- Sits on the servo motor that swivels a robot arm and drives a large wheel beside it.
- Motor shaft: 35 mm, 73 mm long from its shoulder (the datum, z along the shaft), with a 10 × 8 key from z 11.5 to 66.5. The shaft end has no thread to use.
- Wheel: module 2.5, 105 teeth, 20°, axis 162.5 mm away, teeth from z 59 to 84.
- The motor is lowered in with the pinion already on it, through a hole 80 mm across; the floor is at z 90.
- Motor torque 88 N m at most, both ways; about 3,000 rpm; grease.
- One per arm, 300 arms a year.

At 162.5 mm and module 2.5, a 105-tooth wheel needs 25 teeth here. The tips measure 67.5 mm, so the pinion passes the 80 mm hole with 6 mm to spare all round.

The wheel lies far down the shaft. I therefore make the pinion 86 mm long, with a plain 55 mm hub up to z 57 and teeth from there to the end. The hub stands on the shaft's shoulder, which sets the height without a spacer. The teeth are 29 mm wide and overlap the wheel's by 2 mm at each end.

The tooth force is 88 / 0.03125 = 2,800 N, and the root stress about 2,800 / (25 × 2.5 × 0.34) = 130 MPa. Case-hardened 16MnCr5 carries that in both directions. Above the keyway 7.3 mm of metal remain under the tooth roots, nearly three modules.

With no thread in the shaft end, an M6 set screw at z 24 bears on the key and stops the pinion from creeping off. The blank is turned, hobbed, broached, hardened and ground.

The model, in CadQuery:

```python
"""Swivel pinion."""

from math import acos, cos, degrees, pi, radians, sin, tan
import cadquery as cq

LEAD_IN = 0.5
KEY = (10, 8, 5)  # DIN 6885: width, height, depth in the shaft
BACKLASH = 0.04  # off each tooth, so 0.08 a mesh; the flanks are ground to it after hardening


def polar(r, angle):
    return r * cos(radians(angle)), r * sin(radians(angle))


def keyway_top(d):
    return d / 2 + KEY[1] - KEY[2] + 0.3


def half_tooth(module, teeth, play, r):
    """Half the angle that a 20 degree involute tooth takes at that radius."""
    pitch, involute = module * teeth / 2, lambda a: tan(a) - a
    return (pi * module / 2 - play) / (2 * pitch) + involute(radians(20)) - involute(acos(min(pitch * cos(radians(20)) / r, 1)))


def flank(module, teeth, play):
    """Radius and half angle of a tooth at three heights."""
    pitch = module * teeth / 2
    low = max(pitch * cos(radians(20)), pitch - 1.25 * module)
    return [(r, half_tooth(module, teeth, play, r)) for r in (low + (pitch + module - low) * t for t in (0, 0.35, 1))]


def tooth_gaps(module, teeth, start, end):
    """All that the hob takes from the blank's rim; a tooth stands on +x."""
    side, root = flank(module, teeth, BACKLASH), module * (teeth / 2 - 1.25)
    foot = degrees(side[0][1])
    gaps = cq.Workplane("XY", origin=(0, 0, start)).circle(side[2][0] + 5).moveTo(*polar(side[0][0], -foot))
    for k in range(teeth):
        middle, following = 360 * k / teeth, 360 * (k + 1) / teeth
        rising = [polar(r, middle - degrees(h)) for r, h in side]
        falling = [polar(r, middle + degrees(h)) for r, h in side[::-1]]
        gaps = (
            gaps.threePointArc(rising[1], rising[2])
            .lineTo(*polar(side[2][0] + 0.3, middle))
            .lineTo(*falling[0])
            .threePointArc(falling[1], falling[2])
            .lineTo(*polar(root, middle + foot))
            .lineTo(*polar(root, following - foot))
            .lineTo(*polar(side[0][0], following - foot))
        )
    return gaps.close().extrude(end - start)


def tip_d(module, teeth):
    return module * (teeth + 2)


SWIVEL_MODULE = 2.5
SWIVEL_TEETH = 25
SHAFT = 35
HUB = 55
START, END = 57, 86  # of the teeth
SET_SCREW = 6
SET_SCREW_Z = 24  # it bears on the key

bore, hub, tip = SHAFT / 2, HUB / 2, tip_d(SWIVEL_MODULE, SWIVEL_TEETH) / 2

blank = (
    cq.Workplane("XZ")
    .polyline([
        (hub - LEAD_IN, 0),
        (hub, LEAD_IN),
        (hub, START),
        (tip - LEAD_IN, START),
        (tip, START + LEAD_IN),
        (tip, END - LEAD_IN),
        (tip - LEAD_IN, END),
        (bore + LEAD_IN, END),
        (bore, END - LEAD_IN),
        (bore, LEAD_IN),
        (bore + LEAD_IN, 0),
    ])
    .close()
    .revolve(360, (0, 0, 0), (0, 1, 0))
)

# The slot in the hub, toward +x
keyway = cq.Workplane("XY").box(keyway_top(SHAFT), KEY[0], END, centered=(False, True, False))

set_screw_hole = cq.Workplane("YZ", origin=(bore, 0, SET_SCREW_Z)).circle(SET_SCREW / 2).extrude(hub - bore)

result = (
    blank
    .cut(tooth_gaps(SWIVEL_MODULE, SWIVEL_TEETH, START, END))
    .cut(keyway)
    .cut(set_screw_hole)
)
```
